Each arm of a drone stands on its landing gear through a rubber mount. This part goes between arm and mount. Datum: top of the mount's rubber washer, on the mount's axis.

- Washer: 20 mm outside, 8 mm bore.
- An 8 mm pin rises through the washer to 6 mm above it. Its end is tapped M4.
- The arm's foot, 10.4 mm across, rests 8 mm above the washer.
- An M4 thumb screw comes down through the arm and draws the pin up hard. The arm must then be clamped to the pin, with the rubber left free.
- On the ground the arm's weight goes into the washer: 17 N in a hard landing.
- Removed often, outdoors; 6,000 a year.

Two load paths meet here. The thumb screw's pull must go from arm to pin through solid metal, while the weight spreads over rubber.

A blind bore, 8.2 mm wide and 6 mm deep, drops over the pin and seats on its end. The 2 mm roof above it is clamped between arm and pin, with a 4.5 mm hole for the screw. The bore also centres the part.

At the bottom a flange, 22 mm across and 2 mm thick, covers the whole washer: 17 N / 264 mm² = 0.06 MPa, which is gentle for rubber. Above it the body is 18 mm across and ends in a flat 16 mm top, wider than the arm's foot. The part is round throughout, so it is turned from 6061 bar and counterbored from the other end.

CAD program (build123d, mm):

```python
"""Damper cap."""

from build123d import *

CLEAR = {2.5: 2.9, 3: 3.4, 4: 4.5}  # clearance holes
DAMPER_Z = 372
PIN_D = 8
PIN_L = 25
CAP_Z, CAP_H, CAP_D = 391, 8, 22


def outline(points, plane=Plane.XY, radius=0):
    with BuildSketch(plane) as sketch:
        Polygon(*points, align=None)
        if radius:
            fillet(sketch.vertices(), radius)
    return sketch.sketch


def discs(places, d, plane=Plane.XY):
    with BuildSketch(plane) as sketch:
        with Locations(*places):
            Circle(d / 2)
    return sketch.sketch


def drill(places, d, plane=Plane.XY, reach=100):
    """Holes square to the plane, as far as reach to both sides."""
    extrude(discs(places, d, plane), reach, both=True, mode=Mode.SUBTRACT)


def spin(profile, mode=Mode.ADD):
    """A profile of (radius, z) revolved about z."""
    revolve(outline(profile, Plane.XZ), Axis.Z, mode=mode)


CAP_OUTSIDE = [(CAP_D / 2 - 3, CAP_H), (CAP_D / 2 - 2, CAP_H - 1), (CAP_D / 2 - 2, 2), (CAP_D / 2, 2), (CAP_D / 2, 0)]
CAP_BORE, CAP_DEPTH = PIN_D + 0.2, DAMPER_Z + PIN_L - CAP_Z

with BuildPart() as part:
    spin([(0, CAP_H), *CAP_OUTSIDE, (0, 0)])
    drill([(0, 0)], CAP_BORE, reach=CAP_DEPTH)
    drill([(0, 0)], CLEAR[4])

result = part.part
```
